We need a fang for the left side of a toy spider's snout: bent like a small leg, furry, and safe to fall on.

Take the datum on the axis of its mounting hole, 21 mm left of the toy's middle and 15.5 above the floor, with x outward, y rearward and z up. The snout's side lies at about x = -5.5. The hole runs inward from there and ends at x = -10.3, with at least 5 mm of free room behind. It is 4.75 across, with flats 3.75 apart that face front and rear.

The fang doesn't move. It may reach 16 outward (8 beside the hole, where the front leg swings), 50 forward and 35 up. It is fitted by hand from outside, without tools or glue. Children will tug at it, and the toy gets dropped from 1 m. Quantity: 100,000 a year.

Since it sits at the very front and takes knocks, the fang is soft: solid TPU, moulded and then flocked. From its root it rises forward to a bend about 20 mm up and comes down to a blunt tip 40.5 mm ahead. It tapers from 9.8 to 6.4 mm. A ball 10.1 mm across at the root nearly meets the snout's side.

It has to snap in from outside, so the peg is split. It is 4.8 mm across with flats 3.8 apart, 0.05 tight in the hole, and the flats stop the fang from turning. Behind the hole's end a tapered head, 5.4 mm across, catches by 0.3 mm above and below. The slit is 1.2 mm wide and 6 mm long. Each half has to close by about 0.33 mm to pass the hole, and the slit has room for both. How hard a tug it holds is to be tested.

CAD program (CadQuery, mm):

```python
"""Left fang."""

import math
import cadquery as cq

TIP_R = 2.4
FANG_ROOT = (21, -47.5, 15.5)
FANG_BENDS = [(23.5, -63, 38), (30, -88, 21)]
FANG_D, FANG_BEND_R = (9.8, 9.4, 6.4), 8
FANG_PEG_D, FANG_PEG_FLATS, FANG_PEG_L, FANG_HEAD_L, FANG_SLIT = 4.8, 3.8, 10.5, 2.0, (1.2, 6)


def tan(degrees):
    return math.tan(math.radians(degrees))


def limb(points, sizes, bend):
    """A round, tapering limb through three points, sizes across at each, with a rounded bend and a blunt tip."""
    root, corner, end = (cq.Vector(*p) for p in points)
    r0, r1, r2 = (d / 2 for d in sizes)
    way_in, way_out = (corner - root).normalized(), (end - corner).normalized()
    across = way_in.cross(way_out).normalized()
    angle = way_in.getAngle(way_out)
    setback = bend * math.tan(angle / 2)
    bend_start, bend_end = corner - way_in * setback, corner + way_out * setback

    lower = cq.Solid.makeCone(r0, r1, (bend_start - root).Length).moved(cq.Plane(root, across, way_in).location)
    elbow = (
        cq.Workplane(cq.Plane(bend_start, across, way_in))
        .circle(r1)
        .revolve(math.degrees(angle), (0, -bend, 0), (1, -bend, 0))
    )
    upper = (
        cq.Workplane(obj=cq.Solid.makeCone(r1, r2, (end - bend_end).Length))
        .edges(">Z")
        .fillet(TIP_R)
        .val()
        .moved(cq.Plane(bend_end, across, way_out).location)
    )
    return elbow.union(cq.Workplane(obj=lower)).union(cq.Workplane(obj=upper))


def fang_path():
    """The centre line of a fang, from the middle of its root."""
    return [(x - FANG_ROOT[0], y - FANG_ROOT[1], z - FANG_ROOT[2]) for x, y, z in (FANG_ROOT, *FANG_BENDS)]


body = limb(fang_path(), FANG_D, FANG_BEND_R)

# a barbed head on a split peg, which springs out behind the boss
peg_end = -FANG_PEG_L - FANG_HEAD_L
peg = (
    cq.Workplane("XZ")
    .polyline([
        (0, 0),
        (0, FANG_PEG_D / 2),
        (-FANG_PEG_L, FANG_PEG_D / 2),
        (-FANG_PEG_L, FANG_PEG_D / 2 + 0.3),
        (peg_end, FANG_PEG_D / 2 - 0.7),
        (peg_end, 0),
    ])
    .close()
    .revolve(360, (0, 0, 0), (1, 0, 0))
    .intersect(cq.Workplane("XY").box(4 * FANG_PEG_L, FANG_PEG_FLATS, 2 * FANG_PEG_D))
)

slit_root = FANG_SLIT[0] / 2
slit_mouth = slit_root + FANG_SLIT[1] * tan(1)
slit = (
    cq.Workplane("XZ")
    .polyline([
        (peg_end, -slit_mouth),
        (peg_end + FANG_SLIT[1], -slit_root),
        (peg_end + FANG_SLIT[1], slit_root),
        (peg_end, slit_mouth),
    ])
    .close()
    .extrude(FANG_PEG_D / 2, both=True)
)

ball = cq.Workplane("XY").sphere(FANG_D[0] / 2 + 0.15).rotate((0, 0, 0), (0, 1, 0), 90)

result = peg.cut(slit).union(ball).union(body)
```
